Inside our slurry pump an open impeller sweeps past the casing's front wall, and grit would soon eat that wall. We want a replaceable plate to take the wear. 20 a year, plus spares.

Take the shaft's axis and the wall's inner face as datums. The impeller is 150 mm across and turns at 2,700 rpm. Its vanes end 7 mm from the wall. A 1 mm shim lies behind the plate, and the running gap should be 1 mm; more shims go in as parts wear. The inlet through the wall has a 90 mm bore on the shaft's axis. The casing's side wall comes within 103 mm of that axis at its nearest. The wall is at least 14 mm thick within 115 mm of the casing's own centre, which lies 42 mm above the shaft's axis; farther out it gets thinner.

The slurry carries sand and stones up to about 20 mm.

Grit dragged along at up to 21 m/s calls for hardness before anything else, so I choose stainless 420 hardened to 50 HRC. It still resists sewage.

Of the 7 mm available, the shim and the running gap take 2 mm, so the plate is 5 mm thick. It is laser-cut from thicker plate, countersunk while soft, then hardened and ground flat on both faces. Grinding last removes any warp from the hardening, which a 1 mm gap could not forgive.

The bore is 90 mm, flush with the inlet, so no step catches rags. The outside is 192 mm, which keeps 7 mm from the casing's side wall. Three countersunk M5 screws sit at 86 mm radius. Their heads start 80 mm from the axis, outside the 75 mm the vanes sweep, so the vanes see only an unbroken face.

The model, in build123d:

```python
"""Wear plate. Hardened to 50 HRC, like the impeller.

z = 0 is the back, which lies on the shim, 1 mm off the casing's wall; z points to the impeller, and y up.
"""

import math
from build123d import *

CLEAR = {3: 3.4, 4: 4.5, 5: 5.5, 6: 6.6, 8: 9, 10: 11, 12: 13.5}
SINK = 2.24  # head of an ISO 10642 screw, in diameters
EYE_BORE = 90
WEAR_R = 96
WEAR_T = 5
WEAR_BOLT_R = 86
DOWN = (Align.CENTER, Align.CENTER, Align.MAX)


def polar(r, angle, centre=(0, 0)):
    return centre[0] + r * math.cos(math.radians(angle)), centre[1] + r * math.sin(math.radians(angle))


def bolt_circle(r, count, start=0, centre=(0, 0)):
    return [polar(r, start + 360 * k / count, centre) for k in range(count)]


def bores(points, d):
    """Holes along z through the part that is being built."""
    with Locations(*points):
        Hole(d / 2)


def countersinks(points, d, top):
    """Seats for ISO 10642 screws."""
    bores(points, CLEAR[d])
    with Locations(*[(x, y, top) for x, y in points]):
        Cone(CLEAR[d] / 2, SINK * d / 2, (SINK * d - CLEAR[d]) / 2, align=DOWN, mode=Mode.SUBTRACT)


def washer(d, t, hole):
    with BuildPart() as p:
        with BuildSketch():
            Circle(d / 2)
            Circle(hole / 2, mode=Mode.SUBTRACT)
        extrude(amount=t)
    return p.part


WEAR_BOLTS = bolt_circle(WEAR_BOLT_R, 3, 90)

with BuildPart() as p:
    add(washer(2 * WEAR_R, WEAR_T, EYE_BORE))
    countersinks(WEAR_BOLTS, 5, WEAR_T)

result = p.part
```
